The flight controller's gyros must be shielded from rotors that hover at 31 to 34 turns a second. This plate carries the controller on four soft rubber balls.

The controller weighs 55 g. Its face is 44 × 54 mm, and mounting tape holds it under the plate. Take the centre of that face as datum, with the 44 mm along x. The balls stand above, at (±28, ±25) mm. Each buttons into the plate with a neck 5.5 mm across, grooved for 1.5 mm sheet, and a head 8.5 mm across below it. One ball gives 0.26 N/mm up and down.

Posts leave 68 mm to each side, and a circuit board begins 37 mm behind the centre. The air can be damp. 200 a year.

The plate must hold tape and four rubber necks, and its mass counts as part of the spring system. Laser-cut 6061-T6, 1.52 mm thick, fits the grooves. It is tumbled so that no burr cuts the rubber, then anodised.

At 68 × 62 mm it leaves just over 3 mm of metal outside each 5.5 mm hole. The balls' heads clear the controller's sides by 28 − 4.25 − 22 = 1.75 mm. A 24 × 34 mm window lightens the middle and leaves a 10 mm border all round for the tape.

The plate weighs about 14 g. With the controller that makes 69 g on 1.04 N/mm, which bounces at √(1,040 / 0.069) / 2π = 19.5 Hz. The slowest hover, 31 Hz, is 1.6 times that, so the balls isolate rather than amplify.

The part in build123d (millimetres):

```python
"""Controller plate."""

from build123d import *

PLATE_T = 1.52
PLATE_CORNER = 5
FC = (44, 54, 16)
FC_PLATE = (68, 62)
FC_DAMPERS = [(x, y) for x in (28, -28) for y in (-25, 25)]
FC_DAMPER = dict(d=16, high=14.5, wall=0.6, bore=3.5, neck=5.5, head=8.5, lip=1.5, sheet=PLATE_T)

with BuildPart() as plate:
    with BuildSketch():
        RectangleRounded(*FC_PLATE, PLATE_CORNER)
        RectangleRounded(FC[0] - 20, FC[1] - 20, PLATE_CORNER, mode=Mode.SUBTRACT)
        with Locations(FC_DAMPERS):
            Circle(FC_DAMPER["neck"] / 2, mode=Mode.SUBTRACT)
    extrude(amount=PLATE_T)

result = plate.part
```
